Design the sheet that repeats through a stepper motor's 55 mm stator stack. The motor makes 1.8° steps with two phases and holds 2.35 N·m.

From the shaft axis:
- Rotor: 34.88 mm across, 50 teeth 0.9 wide. The air gap is 0.06, and the stacked bore is honed to 35 H6.
- Winding: two phases of 132 turns, wire 0.65 over its enamel, on insulation about 0.85 thick. The winding needle needs a 1.8 opening.
- Four M3 tie screws at (±16, ±24.5).
- Four M4 mounting bolts at (±23.57, ±23.57), with 7 mm heads that must pass alongside the stack.
- A bell closes each end of the stack. It shares the stack's outline, and a 35 mm spigot centres it in the honed bore.
- Outside: within 57 square.

Sheets must hold together as a stack before winding. Flux alternates at up to 833 Hz, and the iron runs near 100 °C. We use 5.45 million a year.

At millions a year this is a progressive-die part. I take 0.5 mm M400-50A, thin enough to limit eddy currents and thick enough to take a half-sheared dimple.

- **Poles:** eight, because 45° is 6.25 rotor pitches and gives the quarter-pitch shift between phases. Each has six teeth 0.9 wide at 7.2°. A seventh would close the slot mouth, which is 1.85.
- **Iron:** poles are 6.3 wide and the yoke is 2.55 at its thinnest. That yoke is tight, but more would come out of the copper's room.
- **Corners:** scoops 19.2 from the centre lines clear the bolt heads by 0.87.
- **Locking:** four 2 mm pegs, 0.25 high, press into the next sheet's pits with 0.02 of grip. They sit at (±24.5, ±15.5), outside the slots.
- **Tie holes:** 3.4, loose on purpose, since the bore does the centring.
- **Bore:** punched at 34.9, which leaves the hone 0.05 a side on its way to 35 H6. Punched at 35 it would leave the hone nothing to take, and the air gap would grow past 0.06. The tooth gaps are set out from the honed 35, so the teeth come out 0.9 wide there.

The part in CadQuery (millimetres):

```python
"""Stator lamination."""

import math
import cadquery as cq

FRAME = 56
CORNER_D = 64.6  # the circle that cuts the corners of stack and bells
SCOOP_AT, SCOOP_R = 19.2, 4  # room for the mounting bolts and their key
EDGE_R = 0.6
TIE_X, TIE_Y, TIE_HOLE = 16, 24.5, 3.4
SHEET = 0.5
BORE = 35  # as honed in the stack
HONE_STOCK = 0.05  # left a side in the punched bore
POLES, POLE_TEETH, ROTOR_TEETH = 8, 6, 50
TOOTH_W = 0.9
STATOR_TOOTH_H = 0.8
GAP_ROOT_W = 0.9
POLE_W, SHOE_AT, YOKE_AT, SLOT_END = 6.3, 19.1, 25.45, 26.6
SLOT_MOUTH = 1.85  # passes the winding needle
DIMPLE_D, DIMPLE_H, DIMPLE_PRESS = 2, 0.25, 0.02  # half-sheared pegs that lock each sheet to the next
STATOR_DIMPLE_X, STATOR_DIMPLE_Y = 24.5, 15.5
POLE_PITCH, TOOTH_PITCH = 360 / POLES, 360 / ROTOR_TEETH


def corners(x, y):
    return [(x, y), (-x, y), (-x, -y), (x, -y)]


TIES = corners(TIE_X, TIE_Y)
STATOR_DIMPLE_SPOTS = corners(STATOR_DIMPLE_X, STATOR_DIMPLE_Y)


def turned(body, angle):
    return body.rotate((0, 0, 0), (0, 0, 1), angle)


def octagon(apothem):
    across_corners = 2 * apothem / math.cos(math.pi / POLES)
    return turned(cq.Workplane("XY").polygon(POLES, across_corners).extrude(SHEET), POLE_PITCH / 2)


def body_outline():
    """The outline that stack and bells share."""
    scoops = (
        cq.Workplane("XY")
        .pushPoints(corners(SCOOP_AT + FRAME / 4, SCOOP_AT + FRAME / 4))
        .rect(FRAME / 2, FRAME / 2)
        .extrude(SHEET)
        .edges("|Z")
        .fillet(SCOOP_R)
    )
    return (
        cq.Workplane("XY")
        .rect(FRAME, FRAME)
        .extrude(SHEET)
        .intersect(cq.Workplane("XY").circle(CORNER_D / 2).extrude(SHEET))
        .cut(scoops)
        .edges("|Z")
        .filter(lambda e: math.hypot(e.Center().x, e.Center().y) > CORNER_D / 2 - 0.01)
        .fillet(EDGE_R)
    )


def tooth_gap(tip, depth):
    """The gap between two trapezoidal teeth, on +x: from 0.2 clear of their tip radius to depth further out (or in, if negative)."""
    half_angle = math.radians(TOOTH_PITCH / 2) - TOOTH_W / 2 / tip
    x, y, root = tip * math.cos(half_angle), tip * math.sin(half_angle), tip + depth
    past = 0.2 / abs(depth)
    x, y = x + (x - root) * past, y + (y - GAP_ROOT_W / 2) * past
    return (
        cq.Workplane("XY")
        .polyline([(x, -y), (root, -GAP_ROOT_W / 2), (root, GAP_ROOT_W / 2), (x, y)])
        .close()
        .extrude(SHEET)
    )


def winding_slots():
    """The eight slots between the poles, each with its mouth into the bore."""
    poles = (
        cq.Workplane("XY")
        .polarArray((FRAME + BORE) / 4, 0, 360, POLES)
        .rect((FRAME - BORE) / 2, POLE_W)
        .extrude(SHEET)
    )
    return (
        octagon(YOKE_AT)
        .intersect(turned(octagon(SLOT_END), POLE_PITCH / 2))
        .cut(octagon(SHOE_AT))
        .cut(poles)
        .union(slot_mouths(SLOT_MOUTH))
    )


def slot_mouths(width):
    length = 6
    return (
        cq.Workplane("XY")
        .polarArray(BORE / 2 - 0.5 + length / 2, POLE_PITCH / 2, 360, POLES)
        .rect(length, width)
        .extrude(SHEET)
    )


def stator_gaps():
    gap = tooth_gap(BORE / 2, STATOR_TOOTH_H)
    gaps = cq.Workplane("XY")
    for pole in range(POLES):
        for tooth in range(POLE_TEETH - 1):
            angle = pole * POLE_PITCH + (tooth - (POLE_TEETH - 2) / 2) * TOOTH_PITCH
            gaps = gaps.add(turned(gap, angle))
    return gaps


sheet = (
    body_outline()
    .cut(cq.Workplane("XY").circle(BORE / 2 - HONE_STOCK).extrude(SHEET))
    .cut(winding_slots())
    .cut(stator_gaps())
    .cut(cq.Workplane("XY").pushPoints(TIES).circle(TIE_HOLE / 2).extrude(SHEET))
)

dimples = cq.Workplane("XY").pushPoints(STATOR_DIMPLE_SPOTS).circle(DIMPLE_D / 2).extrude(DIMPLE_H)
pegs = (
    cq.Workplane("XY", origin=(0, 0, SHEET))
    .pushPoints(STATOR_DIMPLE_SPOTS)
    .circle((DIMPLE_D + DIMPLE_PRESS) / 2)
    .extrude(DIMPLE_H)
)

result = sheet.cut(dimples).union(pegs)
```
